- When a toy stunt car rears up, it leans on two free rollers. This part carries them above the car's tail.
- Datum: the centre of the floor of a socket in the car's ABS body.
- The socket is 9.2 mm across the car, 6.2 lengthwise and 11.4 deep. A 2.3 mm thread-forming screw can enter through the middle of its floor, and reaches 4.6 mm above it.
- Roller axis: across the car, 56.1 mm above the datum and 3.7 behind it.
- Rollers: 21 mm in diameter, their inner faces 12.4 apart. Each turns on its own headed 2 mm steel pin, which comes in from outside and reaches to 0.7 mm from the middle.
- Load: a 33 N knock at the roller axis, forward or sideways.
- Dry use, frequent blows.
- 200,000 a year.

The worst place is the socket's mouth, 56.1 - 11.4 = 44.7 mm below the knock. The moment there is 33 x 44.7 = 1,475 N mm, and it can come from two directions.

An I section answers both. It is 9 mm wide and 6 deep at the root, with 2 mm flanges and a 2.4 mm web, giving about 51 mm³ in the weaker direction and 29 MPa. PA6 bears that and is tough under repeated blows. A solid bar would be little stronger fore and aft, but would cool slowly and sink in the mould.

The width falls to 6.6 mm at the top, where the moment has gone. A round head, 12 mm wide, leaves 0.2 mm to each roller. Its 1.95 mm bore grips both 2 mm pins over 5.3 mm each.

At the foot, a block thickens the web round a pilot hole 5.5 mm deep, so that one screw from below holds the mast in its socket.

The model, in CadQuery:

```python
"""Mast. An I section that widens to its root, drawn about z across the car: x points to the rear, and y up. The datum, the centre of the socket's floor, is at x = 25.8, y = 41.4, z = 0."""

from math import radians, tan
import cadquery as cq

WALL = 1.4
DRAFT = 0.6
SCREW_PILOT = 1.85
BOSS_D = 5
ROLLER_Y, ROLLER_Z = 29.5, 97.5
MAST_W, MAST_TOP_W, MAST_WEB, MAST_FLANGE, MAST_HEAD_D, MAST_HEAD_W = 9, 6.6, 2.4, 2, 6.6, 12
MAST_FRONT = [(22.8, 41.4), (22.8, 54), (24.2, 76), (26.6, 97.5)]
MAST_BACK = [(28.8, 41.4), (28.8, 54), (32.8, 77), (32.4, 97.5)]
MAST_SCREW_Y = (MAST_FRONT[0][0] + MAST_BACK[0][0]) / 2
ROLLER_PIN_D = 2


def slope(angle=DRAFT):
    return tan(radians(angle))


def peg(d, start, end, draft=DRAFT):
    """A round boss, pin or hole: d across at its start, narrowing toward its end."""
    start, way = cq.Vector(start), cq.Vector(end) - cq.Vector(start)
    return cq.Solid.makeCone(d / 2, d / 2 - way.Length * slope(draft), way.Length, start, way)


def pilot(start, end):
    """The pilot hole for a thread-forming screw."""
    return peg(SCREW_PILOT + 0.05, start, end)


def mast_outline(z, inset=0, foot=0):
    """The mast seen from the side, at z across the car; foot: how much is left off at the bottom."""
    front, back = [
        [(y + way * inset, height + (foot if k == 0 else 0)) for k, (y, height) in enumerate(edge)]
        for edge, way in ((MAST_FRONT, 1), (MAST_BACK, -1))
    ]
    return (
        cq.Workplane("XY", origin=(0, 0, z))
        .moveTo(*front[0])
        .lineTo(*front[1])
        .threePointArc(front[2], front[3])
        .lineTo(*back[3])
        .threePointArc(back[2], back[1])
        .lineTo(*back[0])
        .close()
        .val()
    )


head, foot, root = (ROLLER_Y, ROLLER_Z), MAST_FRONT[0][1], MAST_FRONT[1][1]

side = cq.Solid.makeLoft([mast_outline(0), mast_outline(MAST_W / 2, 0.06, 0.06)], True)
pocket = cq.Solid.makeLoft(
    [
        mast_outline(MAST_WEB / 2, MAST_FLANGE, WALL),
        mast_outline(MAST_W / 2 + 0.5, MAST_FLANGE - 0.1, WALL - 0.1),
    ],
    True,
)
# the flanges get narrower from the root to the top
narrowing = cq.Workplane(
    cq.Plane(
        origin=(0, root + 1, MAST_W / 2),
        xDir=(1, 0, 0),
        normal=(0, (MAST_W - MAST_TOP_W) / 2, ROLLER_Z - root),
    )
).rect(200, 200).extrude(20)
screw_pad = (
    cq.Workplane("XY")
    .center(MAST_SCREW_Y, foot + 4)
    .rect(4, 6)
    .extrude(BOSS_D / 2, taper=DRAFT)
)  # round the screw
roller_pin = cq.Workplane("XY").center(*head).circle((ROLLER_PIN_D - 0.05) / 2).extrude(MAST_HEAD_W, both=True)

mast = (
    cq.Workplane(obj=side)
    .cut(pocket)
    .cut(narrowing)
    .union(peg(MAST_HEAD_D, (*head, 0), (*head, MAST_HEAD_W / 2), 1))
    .union(screw_pad)
    .mirror("XY", union=True)
    .cut(roller_pin)
    .cut(pilot((MAST_SCREW_Y, foot, 0), (MAST_SCREW_Y, foot + 5.5, 0)))
)

result = mast
```
